This is the mouthpiece supplied with our orchestral C trumpet: the player's lips buzz against it and it feeds the air into the instrument. It should suit long orchestral work, and help the upper notes, which tend to run flat.

It plugs by hand into a receiver with a 1:20 taper on the diameter. The shank's tip is 9.7 mm across and sits 23.5 mm inside the receiver's mouth. The instrument's own bore starts 2 mm beyond the tip, at 8.8 mm. Overall length may be up to 100 mm.

The player pushes with up to 100 N along the axis. Lips, breath and sweat touch it every day, and it is washed often. 1,000 a year.

Everything here is round about one axis, so I turn it from C360 brass bar, then polish and silver-plate it, which gives the lips a smooth, clean face.

The rim is 26.8 mm across with a rounded face, and the cup measures 16.5 mm just inside it. The cup narrows over 12.5 mm of depth to a 3.7 mm throat, 3.5 mm long.

From there the backbore opens without a step: 6 mm at 35 mm from the rim, 7.6 mm at 60 mm and 8.8 mm at the tip, the same as the bore it faces. The early opening is meant to lift the upper notes. Drills and a reamer ground to these three tapers can reach all of it from the tip.

The shank tapers 1:20 over 41.8 mm, more than the receiver covers. At the tip the wall is (9.7 - 8.8) / 2 = 0.45 mm, its thinnest place, and the receiver supports it there. Overall length is 87.3 mm.

CAD program (CadQuery, mm):

```python
"""Mouthpiece."""

import cadquery as cq

MOUTHPIECE, SHANK_TIP, SHANK_TAPER = 87.3, 9.7, 1 / 20                       # standard trumpet shank, 1:20
THROAT = 3.7
BACKBORE = [(THROAT, 16), (6, 35), (7.6, 60), (8.8, MOUTHPIECE)]             # opens early, to lift the upper notes into tune


def bead(d, crest, z0, z1):
    rise = (crest - d) / 2
    return [(d, z0), (d, z1, ((z1 - z0) ** 2 / 4 + rise ** 2) / (2 * rise))]


def shank(z):
    """Diameter of the mouthpiece's shank, z from its rim."""
    return SHANK_TIP + (MOUTHPIECE - z) * SHANK_TAPER


def turned(rows):
    """Solid of revolution through rows of (diameter, z[, arc radius])."""
    profile = cq.Workplane("XZ").moveTo(0, rows[0][1]).lineTo(rows[0][0] / 2, rows[0][1])
    for d, z, *radius in rows[1:]:
        if radius:
            profile = profile.radiusArc((d / 2, z), -radius[0])
        else:
            profile = profile.lineTo(d / 2, z)
    return profile.lineTo(0, rows[-1][1]).close().revolve(360, (0, 0, 0), (0, 1, 0))


outside = [
    (21, 0), (26.8, 3, 3.2), (26.8, 8.5), (24.5, 9.8, 1.4), (19.2, 13, -3.5), (18.6, 18.5), (10.4, 24, 6.5), (9, 25.5, -2),
    *bead(9, 9.8, 28.2, 30), *bead(9, 11.2, 30.7, 34.1), *bead(9, 9.8, 34.8, 36.6), (9, 38), (10.8, 40.5, 4), (11, 44.5),
    (shank(45.5), 45.5), (SHANK_TIP, MOUTHPIECE)]
inside = [(20, 0), (16.5, 2, -2), (8, 8.6, 8), (THROAT, 12.5, -5), *BACKBORE]

result = turned(outside).cut(turned(inside))
```
